When the body shell of this patrol robot is lifted off, all its leads must part at one place that a fitter can reach through a door in the back. Design the panel that holds the nine feed-through couplers, each an M22 barrel with a 26 mm flange and a nut 26 mm across flats. It is screwed to the rear faces of two 20 mm square posts, whose centres stand 160 mm either side of the centreline; each has an M4 thread 84 mm above the equipment floor. The couplers sit in one row at that height, with their nuts on the front. A fitter pushes a plug home with about 50 N. It is dry inside the shell, and 50 panels are needed a year.

Nine couplers have to fit between the posts. Their nuts measure 30 mm over the corners, so the pitch is 32 mm and the row spans 256 mm between outer centres. The holes are 22.3 mm.

The trouble is the push of 50 N in the middle of a 320 mm span. A flat 2 mm strip, 41 mm high, would give by 4 to 18 mm, depending on how stiffly its ends are held, even before the holes are cut. A 16 mm flange along the top edge, bent forward, brings that down to about 1 mm and costs one stroke of the brake.

The flange stops short of the posts. Only flat ears, 24 mm high, reach over them, each with a 4.5 mm hole. The panel is 5052-H32, cut by laser, bent and anodised.

CAD program (build123d, mm):

```python
"""Plug panel. Faces the service door; every lead of the shell ends in one of its couplers.
It is drawn in its place on the robot, which faces -y: the origin is on the ground between the drive wheels, and the top of the equipment floor is at z 245."""

from build123d import *

CLEAR = {2.5: 2.9, 3: 3.4, 4: 4.5, 5: 5.5, 6: 6.6, 8: 9}  # ISO 273 medium
PANEL_HOLE = 22.3  # IEC 60947-5-1 cut-out for 22 mm devices
SKIN_T = 2
POST, POST_X, POST_YS = 20, 160, (0, 170)
COUPLER_Y, COUPLER_Z, COUPLER_PITCH = POST_YS[1] + POST / 2 + SKIN_T, 329, 32
COUPLERS = {name: COUPLER_PITCH * k for k, name in enumerate(("antenna", "signals", "camera", "microphones", "imu", "screen", "lidar", "supplies", "stop"), -4)}
UP = Vector(0, 0, 1)
CUT = Mode.SUBTRACT


def both(points):
    """The points and their mirror images across the centre line."""
    return [(s * u, v) for s in (1, -1) for u, v in points]


def across(y):
    """The upright plane at y, with x and z as its coordinates; it faces forward."""
    return Plane.XZ.offset(-y)


def block(x0, x1, y0, y1, z0, z1, r=0, mode=Mode.ADD, plane=Plane.XY):
    """A block between two corners, with its upright edges rounded."""
    with BuildSketch(plane.offset(z0)) as base:
        with Locations(((x0 + x1) / 2, (y0 + y1) / 2)):
            RectangleRounded(abs(x1 - x0), abs(y1 - y0), r) if r else Rectangle(abs(x1 - x0), abs(y1 - y0))
    extrude(base.sketch, z1 - z0, mode=mode)


def pad(size, centre, z0, z1, r=0, mode=Mode.ADD, plane=Plane.XY):
    block(centre[0] - size[0] / 2, centre[0] + size[0] / 2, centre[1] - size[1] / 2, centre[1] + size[1] / 2, z0, z1, r, mode, plane)


def bosses(points, d, z0, z1, plane=Plane.XY, mode=Mode.ADD):
    with Locations(*[plane.location * Pos(u, v, (z0 + z1) / 2) for u, v in points]):
        Cylinder(d / 2, abs(z1 - z0), mode=mode)


def holes(points, d, z0, z1, plane=Plane.XY):
    bosses(points, d, z0, z1, plane, CUT)


def outline(points, plane=Plane.XY):
    """A sketch through corners (u, v), or (u, v, radius) where they are rounded."""
    with BuildSketch(plane) as sketch:
        corners = [p[:2] for p in points]
        area = sum(a[0] * b[1] - a[1] * b[0] for a, b in zip(corners, corners[1:] + corners[:1]))
        Polygon(*(corners if area > 0 else corners[::-1]), align=None)
        for u, v, r in (p for p in points if len(p) > 2 and p[2]):
            fillet(sketch.vertices().sort_by_distance((u, v, 0))[0], r)
    return sketch.sketch


def beside(line, gap):
    """A line of corners shifted to its left."""
    points = [Vector(p[:2]) for p in line]
    normals = [UP.cross(b - a).normalized() for a, b in zip(points, points[1:])]
    shifted = [p + (m + n) * (gap / (1 + m.dot(n))) for p, m, n in zip(points, normals[:1] + normals, normals + normals[-1:])]
    return [(p.X, p.Y) for p in shifted]


def fold(line, t, plane, z0, z1, r=None):
    """Sheet that lies to the left of a line of corners and is bent at each of them, from z0 to z1 off the plane."""
    r = r or t
    turns = [0, *((b[0] - a[0]) * (c[1] - b[1]) - (b[1] - a[1]) * (c[0] - b[0]) for a, b, c in zip(line, line[1:], line[2:])), 0]
    near = [(*p, turn and r + t * (turn > 0)) for p, turn in zip(line, turns)]
    far = [(*p, turn and r + t * (turn < 0)) for p, turn in zip(beside(line, t), turns)]
    extrude(outline(near + far[::-1], plane.offset(z0)), z1 - z0)


half, top, face = POST_X - POST / 2 - 2, COUPLER_Z + 23, across(COUPLER_Y)
with BuildPart() as panel:
    fold([(COUPLER_Y, COUPLER_Z - 18), (COUPLER_Y, top), (COUPLER_Y - 16, top)], SKIN_T, Plane.YZ, -half, half)
    pad((2 * POST_X + POST, 24), (0, COUPLER_Z), 0, SKIN_T, 3, plane=face)
    holes([(x, COUPLER_Z) for x in COUPLERS.values()], PANEL_HOLE, 0, SKIN_T, face)
    holes(both([(POST_X, COUPLER_Z)]), CLEAR[4], 0, SKIN_T, face)

result = panel.part
```
